Both rear casters of a warehouse carrier ride on a beam that swings on a lengthwise 20 mm pin. This part holds the pin's rear end and passes its load to the frame. Datum: the centre line and the base plate's upper face.

- Pin axis on the centre line, 30 mm up. Its other seat is in a wall 159 mm ahead, and the two must line up. The pin goes in from the rear.
- A keeper plate on the rear face locks the pin with two M6 screws, 17 mm to one side of the axis and 16 mm above and below it.
- Two caster housings end against the front face, with their outer sides 280 mm from the centre line.
- Loads at the pin: 5 kN upward, and 4.2 kN rearward when the casters meet a sill.
- Room: 78 mm high under the battery tray, 9 mm deep ahead of the charging panel's foot.
- 500 a year.

With only 9 mm of depth the part has to be a plate. I take 8 mm S355, laser-cut and welded to the base and to both housings. It is 560 mm wide, so its ends finish flush with the housings' outer sides and the pin's load goes straight into them. At 74 mm high it stays 4 mm under the battery tray.

The pin bears on 20 × 8 mm, so 5 kN gives 31 MPa. Welding would pull two finished seats out of line, so this hole is reamed together with the front one afterwards. It has a lead-in on the rear face, where the pin enters. The keeper's M6 threads go right through the plate.

Six 36 mm holes take out weight to both sides and leave the middle whole round the pin. The rearward thrust is the weak side: the plate bends by an estimated 1 mm or more on a sill. I accept that for the short depth, and it needs a test.

CAD program (CadQuery, mm):

```python
"""Rear member. Carries the rear end of the beam's pin, and leads its load into both caster housings.
x runs across from the centre line, and y counts up from the ground: the base plate's upper face is y = 30. The front face is z = 0, the rear face z = 8."""

from math import cos, radians, sin
import cadquery as cq

SIDES = (-1, 1)
GROUND = 25
LEAD_IN = 0.5
BASE_T = 5
FLOOR = GROUND + BASE_T
FRAME_Y = 305
CROSS_H = 58
REAR_CREST = [(280, 104), (-280, 104), (-FRAME_Y, FLOOR + CROSS_H)]  # upper edge of the wall ahead, across and up from the ground; only its height of 104 is used here
HOUSING_Y = (248, 280)
REAR_MEMBER_T = 8
REAR_MEMBER_HOLES = (90, 150, 210)
REAR_MEMBER_HOLE = 36
BEAM_PIVOT = (0, 60)
KEEPER = (20, 52)
KEEPER_PITCH = 32
KEEPER_BITE = 3
PIN_D = 20


def polar(r, angle, about=(0, 0)):
    return about[0] + r * cos(radians(angle)), about[1] + r * sin(radians(angle))


def circle_of(d, count, start=0, about=(0, 0)):
    return [polar(d / 2, start + 360 * k / count, about) for k in range(count)]


KEEPER_AT = (PIN_D / 2 - KEEPER_BITE + KEEPER[0] / 2, BEAM_PIVOT[1])
KEEPER_SCREWS = circle_of(KEEPER_PITCH, 2, 90, KEEPER_AT)


def pin_seat(body):
    """Both seats of the beam's pin are reamed in line from the rear, after welding."""
    return body.pushPoints([BEAM_PIVOT]).cskHole(PIN_D, PIN_D + 2 * LEAD_IN, 90)


top = REAR_CREST[0][1]
member = (
    cq.Workplane("XY", origin=(0, FLOOR, 0))
    .box(2 * HOUSING_Y[1], top - FLOOR, REAR_MEMBER_T, centered=(True, False, False))
    .edges("|Z and >Y")
    .fillet(6)
    .faces(">Z")
    .workplane(origin=(0, 0, REAR_MEMBER_T))
    .pushPoints([(side * y, (FLOOR + top) / 2) for y in REAR_MEMBER_HOLES for side in SIDES])
    .hole(REAR_MEMBER_HOLE)
)
member = pin_seat(member)
member = member.pushPoints(KEEPER_SCREWS).hole(6)

result = member
```
